Spur gear in the side of a robot's wrist, on the way to the last joint.

- Mate: 58 teeth, module 1.5, 20°, 12 mm wide, at 81 mm centres, hardened.
- Datum: the outer face of the 6902 bearing beside the gear. Its inner ring is about 19 mm across. The mate's teeth lie 3 to 15 mm out from here.
- Shaft: 15 mm, ends 14.5 mm out, with a 5 x 5 x 12 key and an M5 end screw with washer.
- Four M4 screw heads on a 55 mm circle round the shaft stand 2 mm out.
- A cover lies 22 mm out; the housing wall is at 40.5 mm radius.
- 7 N m at peak, reversing, at up to about 4,050 rpm in grease.
- 400 a year.

The centres fix the teeth: 2 x 81 / 1.5 - 58 = 50. That makes 78 mm over the tips, 1.5 mm inside the housing wall.

The teeth are 12 mm wide like the mate's, and start 3 mm out, so they pass the M4 heads by 1 mm. A hub fills that gap. Its last 1.5 mm is only 19 mm across, so it presses on the bearing's inner ring and not on the seal. The keyway breaks through this short collar, which does no harm, since it only spaces.

7 N m is about 190 N at the teeth, or some 25 MPa in their roots. Wear decides, not strength: the gear reverses all day against a hardened mate. So it is 16MnCr5, turned, hobbed, case hardened and ground. Each tooth is 0.12 mm thinner than nominal for backlash.

The gear is 15 mm long on a shaft that ends at 14.5, so the end screw clamps it firmly.

The model, in FreeCAD:

```python
"""Hand gear. Z = 0 is the outer face of the teeth, and Z rises toward the bearing, whose outer face (the brief's datum) is at Z = 15."""

import FreeCAD as App
import Part
from FreeCAD import Vector
from math import acos, cos, degrees, pi, radians, sin, tan

LEAD = 0.5  # lead-in on turned pieces
BACKLASH = 0.12
MODULE, TEETH, TEETH_END = 1.5, 50, 12
KEY_W, KEY_HUB = 5, 2.3  # DIN 6885; the hub's is the depth of the keyway
AXIS = Vector(0, 0, 1)


def polar(r, angle):
    return Vector(r * cos(radians(angle)), r * sin(radians(angle)), 0)


def spun(profile):
    """A profile of (d, z), revolved about the Z axis."""
    points = [Vector(d / 2, 0, z) for d, z in profile]
    outline = Part.makePolygon(points + points[:1])
    return Part.Face(outline).revolve(Vector(0, 0, 0), AXIS, 360)


def flank(module, teeth, backlash, heights=(-1.25, 0, 1)):
    """Radius and half angle along a 20 degree involute flank, from root to tip; heights are in modules from the pitch circle."""
    pitch = module * teeth / 2
    base, radii = pitch * cos(radians(20)), [pitch + height * module for height in heights]
    rolled = lambda r: tan(acos(min(base / r, 1))) - acos(min(base / r, 1))
    return [(r, degrees((pi * module / 2 - backlash) / (2 * pitch) + rolled(pitch) - rolled(r))) for r in radii]


def tooth_gaps(module, teeth, end, backlash=BACKLASH):
    """The gaps of a spur gear; a tooth stands on +X."""
    step, side = 360 / teeth, flank(module, teeth, backlash)
    near, far = [polar(r, a) for r, a in side], [polar(r, step - a) for r, a in side]
    tip_r, tip_angle = side[2]
    over = Part.makePolygon([near[2], polar(tip_r + 1, tip_angle), polar(tip_r + 1, step - tip_angle), far[2]])
    gap = Part.Wire([
        Part.Arc(*near).toShape(),
        *over.Edges,
        Part.Arc(*far[::-1]).toShape(),
        Part.LineSegment(far[0], near[0]).toShape(),
    ])
    cutter = Part.Face(gap).extrude(Vector(0, 0, end))
    return [cutter.rotated(Vector(0, 0, 0), AXIS, k * step) for k in range(teeth)]


d, length = 15, 15
tip_d = MODULE * (TEETH + 2)

blank = spun([
    # teeth
    (tip_d - 2 * LEAD, 0), (tip_d, LEAD), (tip_d, TEETH_END - LEAD), (tip_d - 2 * LEAD, TEETH_END),
    # hub
    (24, TEETH_END), (24, 13.5 - LEAD), (24 - 2 * LEAD, 13.5),
    (19, 13.5), (19, length - LEAD), (19 - 2 * LEAD, length),
    # bore
    (d + 2 * LEAD, length), (d, length - LEAD), (d, LEAD), (d + 2 * LEAD, 0),
])
# the seam of the turned faces goes into a tooth gap, so that it splits no tooth
blank = blank.rotated(Vector(0, 0, 0), AXIS, 180 / TEETH)

gear = blank.cut(tooth_gaps(MODULE, TEETH, TEETH_END))
keyway = Part.makeBox(d / 2 + KEY_HUB, KEY_W, length, Vector(0, -KEY_W / 2, 0))

result = gear.cut(keyway)
Part.show(result)
```
